Please design the piece that stops a hitch pin from turning or sliding out of a small excavator attachment. The pin is 4.96 mm in diameter, of stainless steel, and ends 1.2 mm beyond the face of an 11 mm boss. A screw post tapped M1.6 stands level with that face, 8.7 mm from the pin's axis. Its bolt has a head 2.5 mm across flats.

When the loaded bucket rests on its stop, friction tries to turn the pin with up to 380 N mm. The owner pulls the pin out at this piece in the field, with one small spanner, often with wet sand about. We need 600 a year.

One flat plate can hold the pin both ways if it is fixed to the pin and bolted to the post. I cut it by laser from 0.91 mm stainless 304, which needs no paint in wet sand, and tumble off the burrs.

The outline is a teardrop: 5.3 mm radius round the pin, just inside the boss's edge, and 2 mm round the bolt. The 5.05 mm bore leaves a gap for silver brazing to the pin, whose end stands 0.3 mm proud and gives the fillet a corner. Flag and pin then come out as one piece.

The bolt hole is 1.8 mm, 8.7 mm out. Friction of 380 N mm puts 44 N on the bolt, about 30 MPa on the edge of the hole, so the thin sheet is enough.

CAD program (build123d, mm):

```python
"""Pin flag."""

from math import acos, atan2, cos, degrees, dist, radians, sin
from build123d import *

T09 = 0.91
CLEARANCE = {1.6: 1.8, 2: 2.2, 3: 3.2}  # holes for screws, ISO 273
HITCH_D = 5
FLAG_ARM = 8.7
FLAG_R = 5.3
FLAG_TIP_R = 2


def polar(r, angle, centre=(0, 0)):
    return (centre[0] + r * cos(radians(angle)), centre[1] + r * sin(radians(angle)))


def belt(*wheels):
    """The outline of a belt laid anticlockwise round circles (x, y, r); a negative r is a hollow corner."""
    pairs = list(zip(wheels, wheels[1:] + wheels[:1]))
    ways = [degrees(atan2(b[1] - a[1], b[0] - a[0]) - acos((a[2] - b[2]) / dist(a[:2], b[:2]))) for a, b in pairs]
    with BuildSketch() as outline:
        with BuildLine():
            for (a, b), way, after in zip(pairs, ways, ways[1:] + ways[:1]):
                Line(polar(a[2], way, a), polar(b[2], way, b))
                turn = (after - way) % 360 - (360 if b[2] < 0 else 0)
                ThreePointArc(*(polar(b[2], way + turn * f, b) for f in (0, 0.5, 1)))
        make_face()
    return outline.sketch


bore = HITCH_D + 0.05

with BuildPart() as plate:
    extrude(belt((0, 0, FLAG_R), (FLAG_ARM, 0, FLAG_TIP_R)), T09, dir=(0, 0, 1))
    Hole(bore / 2)
    with Locations((FLAG_ARM, 0)):
        Hole(CLEARANCE[1.6] / 2)

result = plate.part
```
